This is the front wall of a pallet stacker's lifting carriage, the face that pallets meet, and the truck can push against it with 3.5 kN. Heights are from the floor with the forks lowered: two forks, 170 mm wide with their tops at 88 mm, meet it 240 mm either side of centre. Their 6 mm sides reach up to 72 mm there and end at its face, where they are welded; only the middle of each fork's top and two 15 mm plates inside the fork pass under it. The plates, with outer faces 79 mm from the fork's middle, turn upward behind the wall on 20 mm radii that must stay free of welds. The carriage's rear shell is 800 mm wide and meets this wall 50 mm behind its face, a lid closes the box at 566 mm, and a sensor looks out on the centreline at 100 mm. 400 are made a year, for indoor use.

A wall that pallets strike needs stiff edges more than thickness. I make it a shallow U of 4 mm S235, 800 mm wide and 538 mm high, with 50 mm flanges that meet the rear shell. It is laser cut and takes two bends on an inside radius of 4 mm.

The notches over the forks matter most. The wall may be welded to the fork's top, but a weld on the plates' radii would start a crack at the most stressed place. So its edge comes down to the fork only over the middle 80 mm. On both sides of that it is cut back to 4 mm above the fork's top and, beside the radii, 4 mm outside the plates. Below 72 mm the notch is 160 mm wide. The plates measure 158 mm across, and a notch of just that width would leave the wall no play to go down over them. The 1 mm a side still leaves 5 mm of each fork side's 6 mm against the wall.

A 26 mm hole on the centreline, 100 mm up, gives the sensor its view while the sensor itself stays behind the face.

The model, in CadQuery:

```python
"""Apron."""

import cadquery as cq

HEEL = -325
FORK_W = 170
FORK_H = 60
FORK_T = 6
FORK_Y = 240
FORK_TOP = 88
SHANK_H = 44
HEEL_GAP = 4
NOTCH_PLAY = 1  # a side, for the wall to go down over the plates
CARRIAGE_Y = 400
CARRIAGE_SEAM = -275
CARRIAGE_TOP = 570
APRON_T = 4
CAP_T = 4
PALLET_SWITCH_Z = 100
REST_W = 80
SIDES = (-1, 1)  # right, left

depth = CARRIAGE_SEAM - HEEL
bottom = FORK_TOP - FORK_H
height = CARRIAGE_TOP - CAP_T - bottom
bend = 4  # inside radius

# The bent sheet, open towards +x
inside = (
    cq.Workplane("XY", origin=(APRON_T, 0, bottom))
    .box(depth, 2 * (CARRIAGE_Y - APRON_T), height, centered=(False, True, False))
    .edges("|Z and <X")
    .fillet(bend)
)
apron = (
    cq.Workplane("XY", origin=(0, 0, bottom))
    .box(depth, 2 * CARRIAGE_Y, height, centered=(False, True, False))
    .edges("|Z and <X")
    .fillet(bend + APRON_T)
    .cut(inside)
)

# The wall is welded to the fork's top only over the middle 80 mm, clear of the plates' radii
notch = FORK_W / 2 - FORK_T + NOTCH_PLAY
relief = FORK_W / 2 - FORK_T + HEEL_GAP
half = [
    (notch, 0),
    (notch, bottom + SHANK_H),
    (relief, bottom + SHANK_H),
    (relief, FORK_TOP + HEEL_GAP),
    (REST_W / 2, FORK_TOP + HEEL_GAP),
    (REST_W / 2, FORK_TOP),
]
fork_notch = (
    cq.Workplane("YZ")
    .polyline(half + [(-y, z) for y, z in reversed(half)])
    .close()
    .extrude(APRON_T)
)
for side in SIDES:
    apron = apron.cut(fork_notch.translate((0, side * FORK_Y, 0)))

switch_hole = cq.Workplane("YZ").center(0, PALLET_SWITCH_Z).circle(26 / 2).extrude(APRON_T)

result = apron.cut(switch_hole)
```
